The rear wall of a stock cage is a tube frame filled with wire mesh. This part forms the lowest and the highest level lines of that mesh.

- The frame's two upright tubes are 22 mm in diameter, 640 mm apart between centres.
- The level lines lie 523 and 1,438 mm above the floor. Two separate level wires lie between them.
- Five upright wires cross at a pitch of 103 mm, centred. Their rear surfaces lie in the frame's middle plane, and the mesh must hold together at each crossing.
- Both lines must be held at both upright tubes.
- Load: 50 N from leaning stock, anywhere on a line, with no lasting bend.
- Wet yards, outdoors.
- 3,000 walls a year.

Two loose wires would each have to be placed and held in the jig. One wire bent into a U brings both lines at their right distance, 915 mm, in one piece.

Its two ends butt on the inner side of one upright tube. Its back lies along the other tube and touches it over most of its length, so there is room for a weld close to each bend, where it holds the line. The arms are 615 mm long to the middle of the back.

The wire is 6 mm, cold drawn and at least as strong as S355. With its ends welded, an arm is worst loaded a third of the way along. With 50 N there, the moment at the nearer end is 50 x 615 x 4 / 27 = 4,560 N mm. On 21.2 mm³ that gives 215 MPa, about 60% of S355's yield, before the crossing wires help. The bends have an inside radius of 6 mm, one wire diameter. The wall is galvanised after welding.

The model, in CadQuery:

```python
"""Wall cross bow, drawn standing on its ends.

In the wall it lies on its side: z runs across the wall, and x = 0 is midway between the two level lines.
"""

from math import sqrt
import cadquery as cq

tube_d = 22
wire_d = 6
side_x = 350
clamp_pitch = 30
set_down = 0.04  # welded wires sink into each other
layer = (wire_d - set_down) / 2
nest = sqrt(((tube_d + wire_d) / 2) ** 2 - layer ** 2)  # tube centre to a wire that lies along it
bow_bend = 9
wall_x = side_x - clamp_pitch
wall_levels = [523 + 305 * i for i in range(4)]


def bow_path(width, height, radius=bow_bend):
    """A wire U with its ends on z = 0."""
    return (
        cq.Workplane("XZ")
        .moveTo(-width / 2, 0)
        .lineTo(-width / 2, height - radius)
        .tangentArcPoint((radius, radius))
        .lineTo(width / 2 - radius, height)
        .tangentArcPoint((radius, -radius))
        .lineTo(width / 2, 0)
    )


wall_cross_bow = (wall_levels[-1] - wall_levels[0], 2 * wall_x - tube_d / 2 - nest)
path = bow_path(*wall_cross_bow)

result = (
    cq.Workplane("XY", origin=(-wall_cross_bow[0] / 2, 0, 0))
    .circle(wire_d / 2)
    .sweep(path)
)
```
